One cross pin passes the closing force of an underwater gripper's rod to its two jaws. From the pin's middle outward it meets three things on each side: the rod's tongue, 4.8 mm thick in all, with a 5.00 mm reamed hole that must hold it fast; a slider from 2.5 to 7.5 mm, with a 5.1 mm bore, which turns on it; and a guide slot 5.2 mm wide, from 7.7 mm out to the surface of a 36 mm round collar. At worst, with a friction of 0.1 in the jaws' slots, each slider presses with 370 N along the stroke and 720 N across it, the two across forces being opposed. It goes in last, from outside through the guide slot, and works in sea water. We need 40 a year.

Sliders and guides both rub on this pin under water, so it is plain cold-drawn 316 bar, turned in one chucking.

The middle 4.4 mm is knurled to 5.05 mm and grips in the tongue's 5.00 mm hole, so no clip or head is needed. The rest is 4.96 mm, which passes through that hole during pressing and turns freely in the sliders. With the jaws shut, the 34 mm pin ends 1 mm inside the collar's surface on each side. Its ends are tapered to find the hole.

The opposed forces tilt the pin by its 0.24 mm of play in the guides, until it touches them near its ends, 16.7 mm from the middle. There they hold it with about 720 × 5 / 16.7 = 216 N each. With each slider's push taken at its middle, that bends the pin there with 216 × 11.7 / 12 = 210 MPa, just over the 205 MPa proof stress of soft 316. The slider's width spreads its push and eases this a little, but soft bar has no margin, so the bar must be cold-drawn, with a proof stress of at least 350 MPa. This still wants a load test.

The model, in FreeCAD:

```python
"""Cam pin. Its middle is knurled, and pressed into the rod's tongue."""

import FreeCAD as App
import Part
from FreeCAD import Vector

PIN_D = 5
PIN_L = 34
TONGUE_T = 4.8


def flipped(corners, sx=1, sy=1):
    return [(sx * x, sy * y) for x, y in corners]


def half_section(outside):
    """The section of a turned piece from its outside, as (diameter, z) with z rising."""
    corners = outside + [(0, outside[-1][1]), (0, outside[0][1])]
    points = [Vector(d / 2, 0, z) for d, z in corners]
    return Part.Face(Part.makePolygon(points + points[:1]))


PIN_HALF = [(PIN_D + 0.05, TONGUE_T / 2 - 0.2), (PIN_D - 0.04, TONGUE_T / 2), (PIN_D - 0.04, PIN_L / 2 - 0.3), (PIN_D - 0.6, PIN_L / 2)]
PIN_OUT = flipped(PIN_HALF, 1, -1)[::-1] + PIN_HALF

pin = half_section(PIN_OUT).revolve(Vector(0, 0, 0), Vector(0, 0, 1), 360)

result = pin
Part.show(result)
```
